Operators set the temperature and switch the machine on at this panel, which carries a controller and a mains rocker. All positions are in mm from its centre.
- It lies in a recess 176 × 78, whose walls meet the ledge in a 1 mm inside radius. The ledge's opening is 144 × 60.
- Fixed M3 nuts in the ledge at x ±81, y ±32.5; the spacing between them may be 0.3 out.
- Controller at x −34: bezel 48 × 48, finished cut-out 45 to 45.6 square, clamped from behind.
- Rocker at x 39: rim 25 wide and 31 high, finished cut-out 22 × 28.5, snapped in.
- Protective earth: an M4 stud, 12 long, welded to the panel's back at x 10, y 8, takes the earth wire from the case.
- Key and rocker force about 5 N.
- Indoor use, wiped with a cloth. Yearly need: 150.

Nothing here needs a bend, because the ledge supports the panel all round. It is a flat laser cut in 1.52 mm DC01 steel with a powder coat.

The outline is 174 × 76 mm. The 1 mm gap to each wall lets the panel's edge clear the 1 mm radius at the wall's foot, so it lies flat on the ledge.

Both cut-outs are drawn larger to allow for the coat on their edges. At 45.4 mm square, the controller's opening loses about 0.16 mm and finishes near 45.2 mm, inside its limits. The rocker's 22.2 × 28.7 mm finishes close to 22 × 28.5 mm, which its snap wedges need.

The four screw holes are 3.6 mm for M3. With 0.08 mm of coat on the edge, 0.22 mm stays free around each screw. A 0.3 mm error in spacing, shared by two screws, needs 0.15 mm.

The coat can insulate the panel from its screws, so the earth wire has its own stud. The model shows only the cut sheet: the stud must be welded on before coating and its thread masked, and the wire must be connected before the machine is plugged in.

The model, in CadQuery:

```python
"""Control panel."""

import cadquery as cq

T = 1.52  # 16 gauge steel
BEND_R = 1
COVER_CLEAR = {3: 3.6, 4: 5}  # hole by thread: room for the coat and for the 0.3 in the nuts' spacing
RECESS_W = 176
RECESS_H = 78
PANEL_SCREW_PITCH = (162, 65)
CONTROLLER_X, ROCKER_X = -34, 39
CONTROLLER_CUT = 45.4  # IEC 61554 cut-out for a 48 x 48 meter, 45 +0.6 after coating
ROCKER_CUT = (22.2, 28.7)  # snap-in cut-out for a 31 x 25 rocker, with room for the coat


panel = (
    cq.Workplane("XY")
    .rect(RECESS_W - 2 * BEND_R, RECESS_H - 2 * BEND_R)
    .extrude(T)
    .edges("|Z")
    .fillet(1)
)
cutouts = (
    cq.Workplane("XY")
    .moveTo(CONTROLLER_X, 0)
    .rect(CONTROLLER_CUT, CONTROLLER_CUT)
    .moveTo(ROCKER_X, 0)
    .rect(*ROCKER_CUT)
    .extrude(T)
)
screw_holes = (
    cq.Workplane("XY")
    .rarray(*PANEL_SCREW_PITCH, 2, 2)
    .circle(COVER_CLEAR[3] / 2)
    .extrude(T)
)

result = panel.cut(cutouts).cut(screw_holes)
```
